- Needed: 300 a year, for a vacuum adapter with a different flange at each end. This part joins the flanges and carries the gas.
- Datum: the lower flange's shoulder, z = 0. The upper flange's shoulder is at z = 110.5 mm, facing down.
- Sockets: both 101.9 mm across, with 0.5 mm corner radii; 10 mm deep below, 5.5 mm above.
- Each shoulder is a lip 2 mm thick, which will be bored to match this part's inside. The joints are closed from the bore and must be leak-tight.
- Clear bore: at least 96.8 mm.
- Loads: 2,000 N m of twist if a pump rotor seizes; 200 N sideways, 267 mm above the datum; 1 bar from outside.
- High vacuum inside, bakes at up to 150 °C.
- The ends set how parallel the flanges are: 0.5 mm at most across the finished adapter.

A 4 inch stock tube, 101.6 mm outside, drops into the sockets with 0.3 mm of play. I take polished stainless 304, saw it, and face both ends square to 110.5 mm, because they set the flanges' parallelism.

The twist decides the wall. Each outer edge needs a 0.4 mm chamfer to lead in and clear the socket's corner radius, and that much is lost to the seam. A 2.1 mm wall leaves 1.7 mm for a TIG weld to fuse: 2,000,000 / (2π x 49.55² x 1.7) = 76 MPa, against a shear yield of about 118. A 1.5 mm wall would reach 116. The 2.1 mm wall also nearly matches the 2 mm lip, so both melt together.

The bore is 97.4 mm, and its edges stay square so the seam closes tightly where the torch works. Collapse under outside pressure is about 40 bar away.

The part in CadQuery (millimetres):

```python
"""Tube. Stands on z = 0. The bore's edges stay square for the welds."""

import cadquery as cq

LENGTH = 127  # sealing face to sealing face
TUBE_D = 101.6
TUBE_WALL = 2.1
TUBE_CHAMFER = 0.4  # leads into the socket and clears its corner
BORE_D = TUBE_D - 2 * TUBE_WALL
WELD_LIP = 2  # each tube end butts on a lip about as thick as its wall, so that both melt together
CF_T = 20
CF_SOCKET_DEPTH = 10
ISO_T = 12
CENTRING_DEPTH = 4.5
ISO_SOCKET_DEPTH = ISO_T - CENTRING_DEPTH - WELD_LIP
TUBE_Z = CF_T - CF_SOCKET_DEPTH
ISO_Z = LENGTH - ISO_T
TUBE_LENGTH = ISO_Z + ISO_SOCKET_DEPTH - TUBE_Z

result = (
    cq.Workplane("XY")
    .circle(TUBE_D / 2)
    .extrude(TUBE_LENGTH)
    .faces("<Z or >Z")
    .edges()
    .chamfer(TUBE_CHAMFER)
    .cut(cq.Workplane("XY").circle(BORE_D / 2).extrude(TUBE_LENGTH))
)
```
